This is the body of a 50 mm pipe-camera head. A motor-driven spindle leaves it at the front; a plug-in cap closes the rear. Positions are in mm forward from the head's tail.

- Outside: slides in carriers of 50.4 bore, whose screws need a stop at 56.
- Cap: flange 45.8 across, 26 to 32; nose 43.94 across to 39, with two 1.5 mm O-rings at 34 and 37. An M47 x 1 ring behind it reaches from 22.3 to 26. An M3 screw at 29.7 stops the cap turning.
- Motor carrier: 43.44 across, 53.5 to 69, with three M3 screws on an 18 radius.
- Two bearings, 15 x 28 x 7, from 69 to 83.
- Spindle seal: ring 17 x 19, 84 to 86, inside a 1.5 mm O-ring.
- A 48 mm thrust washer lies on the front face at 86.
- 5 bar outside; 200 N along the head. Sewage and grit.
- 1,200 a year.

Everything concentric lives in this part, so it is turned from 304 bar. The thread, cap seat, carrier bore and both bearing seats are cut from the rear in one chucking; the seal's gland follows from the front.

The rear bore steps down. The thread's core is 46 mm and the cap's seat 44 mm, so the O-rings pass the thread without being cut. The flange stops on the step at 32. At 5 bar the cap pushes with about 760 N, and the step bears it at 13 MPa.

Ahead of the cap the bore is 43.5 mm. A solid bulkhead from 69 on holds the bearings and the three blind M3 threads, so none of those three holes reaches the water. The gland is 21.5 mm across. That leaves 1.25 mm for the 1.5 mm O-ring, a squeeze of 17%.

Outside, a groove 4.5 wide and 1.5 deep at 56 takes the carriers' screws. The wall there is 1.75 mm, and 5 bar gives about 7 MPa.

The model, in OpenSCAD:

```openscad
// Barrel.

$fn = 192;
eps = 0.01;

K_FIT = 0.003;  // the mean grip of a k5 journal or a K6 seat, a side
HEAD_R = 25;
LOCK_THREAD = [47, 1];
BARREL_Z = [21, 86];
CAP_FLANGE_Z = [26, 32];
CAP_END = 39;
CAP_KEY_Z = 29.7;
CAP_SEAT_R = 22;
LOCK_CORE_R = (LOCK_THREAD[0] - LOCK_THREAD[1]) / 2;
BARREL_THREAD_END = CAP_FLANGE_Z[0] + 0.5;

// the screws of collar and roller skid stand in this groove
SKID_GROOVE_Z = 56;
SKID_GROOVE_W = 4.5;
SKID_GROOVE_R = 23.5;

// 6902; only faces outside PAN_RING_R touch its outer ring
PAN_BEARING = [15, 28, 7];
PAN_BEARINGS_Z = [69, 76];
PAN_RING_R = 12.6;

BULKHEAD_Z = PAN_BEARINGS_Z[0];
SHOULDER_Z = PAN_BEARINGS_Z[1] + PAN_BEARING[2];
SEAL_Z = [84, BARREL_Z[1]];

// half section, from [radius, z]; a third number chamfers the corner
BARREL = [
    [LOCK_THREAD[0] / 2, BARREL_Z[0]],
    [HEAD_R, BARREL_Z[0], 0.3],
    [HEAD_R, SKID_GROOVE_Z - SKID_GROOVE_W / 2],
    [SKID_GROOVE_R, SKID_GROOVE_Z - SKID_GROOVE_W / 2],
    [SKID_GROOVE_R, SKID_GROOVE_Z + SKID_GROOVE_W / 2],
    [HEAD_R, SKID_GROOVE_Z + SKID_GROOVE_W / 2],
    [HEAD_R, BARREL_Z[1], 0.4],
    [10.75, BARREL_Z[1], 0.3],
    [10.75, SEAL_Z[0]],
    [8.7, SEAL_Z[0]],
    [8.7, SHOULDER_Z + 0.3],
    [PAN_RING_R, SHOULDER_Z + 0.3],
    [PAN_RING_R, SHOULDER_Z],
    [PAN_BEARING[1] / 2 - K_FIT, SHOULDER_Z],
    [PAN_BEARING[1] / 2 - K_FIT, BULKHEAD_Z, 0.4],
    [21.75, BULKHEAD_Z],
    [21.75, CAP_END + 1.5],
    [CAP_SEAT_R, CAP_END + 0.5],
    [CAP_SEAT_R, CAP_FLANGE_Z[1], 0.5],
    [LOCK_CORE_R, CAP_FLANGE_Z[1]],
    [LOCK_CORE_R, BARREL_THREAD_END + 1.5],
    [23.6, BARREL_THREAD_END + 1.5],
    [23.6, BARREL_THREAD_END],
    [LOCK_THREAD[0] / 2, BARREL_THREAD_END]
];

function xy(p) = [p[0], p[1]];

// the point at a distance from p towards q
function towards(p, q, distance) = p + distance * (q - p) / norm(q - p);

function outline(points) = [
    for (k = [0 : len(points) - 1])
        let (n = len(points),
             p = xy(points[k]),
             before = xy(points[(k + n - 1) % n]),
             after = xy(points[(k + 1) % n]))
        each len(points[k]) > 2
            ? [towards(p, before, points[k][2]), towards(p, after, points[k][2])]
            : [p]
];

// A hole from its mouth up along z; a blind tapped one has its thread's length and pitch.
module drill(d, depth, thread = 0, pitch = 0) {
    translate([0, 0, -eps])
        cylinder(d = d, h = (thread > 0 ? thread : depth) + eps);
    if (thread > 0)
        cylinder(d = d - pitch, h = depth);
}

difference() {
    rotate_extrude()
        polygon(outline(BARREL));

    // carrier screws
    for (a = [30, 150, 270])
        rotate([0, 0, a])
            translate([18, 0, BULKHEAD_Z])
                drill(d = 3, depth = 10, thread = 8, pitch = 0.5);

    // cap key
    translate([HEAD_R, 0, CAP_KEY_Z])
        rotate([0, -90, 0])
            drill(d = 3, depth = 2.2);
}
```
